This plate joins the wheeled base of a snow pusher to its turning blade. Sizes are from the blade's upright swivel axis.

- Below: two 30 mm square rails, centred 64 mm to either side, welded on. They start 32 mm ahead of the axis.
- Behind: the handle brackets stand against its rear edge, 95 mm back.
- Above: a fixed disc held by four M6 screws on a 52 mm square, with a 114 mm thrust washer round it that needs full support.
- An 8 mm locking pin drops through 75 mm behind the axis; its load is 1,470 N.
- The blade carries two upright plates, inner faces 90 mm to either side, that hang past this plate's edges as far back as the axis. They must swing 25° each way, then be stopped by 30°.
- Tipping moment from the blade: 80 N·m.
- Outdoors; water must not pool inside the disc.
- 20,000 a year.

The outline does two jobs: it supports the swivel, and it is the blade's stop. The sides are straight at ±79 mm, flush with the rails' outer faces. A hanging plate's rear corner, 90 mm from the axis, meets that edge at acos(79/90) = 28.6°, just past the last working angle. Ahead of the axis the nose is an arc reaching 64 mm forward. It backs the 57 mm radius of the thrust washer, and its widest corners, 85 mm out, stay inside the 90 mm that the hanging plates need.

The material is 3 mm S355, which welds readily to the rails. The locking pin bears on it at 1,470 / (8 × 3) = 61 MPa. Its hole is 8.5 mm, to leave room for paint. The M6 holes are 6.6 mm, and a 10 mm hole on the axis drains the disc. Everything is flat, so one compound die blanks and pierces it; powder coating follows welding.

The model, in CadQuery:

```python
"""Top plate."""

import cadquery as cq

M6_HOLE = 6.6
PLATE_T = 3
CORNER_R = 3
DISC_PITCH = 52
INDEX_R, PIN_HOLE = 75, 8.5  # punched, for the 8 mm locking pin, with room for the powder coat
TOP_NOSE, TOP_TAIL, DRAIN = 64, 95, 10  # of the top plate, from the swivel's axis; the hole in its middle
RAIL_NOSE = 32
TUBE_X = 64
LOWER = 30
FRAME_X = TUBE_X + LOWER / 2

result = (
    cq.Workplane("XY")
    .moveTo(-FRAME_X, -RAIL_NOSE)
    .threePointArc((0, -TOP_NOSE), (FRAME_X, -RAIL_NOSE))
    .lineTo(FRAME_X, TOP_TAIL)
    .lineTo(-FRAME_X, TOP_TAIL)
    .close()
    .extrude(PLATE_T)
    .edges("|Z")
    .fillet(CORNER_R)
    .faces(">Z")
    .workplane(origin=(0, 0, 0))
    .hole(DRAIN)
    .rarray(DISC_PITCH, DISC_PITCH, 2, 2)
    .hole(M6_HOLE)
    .pushPoints([(0, INDEX_R)])
    .hole(PIN_HOLE)
)
```
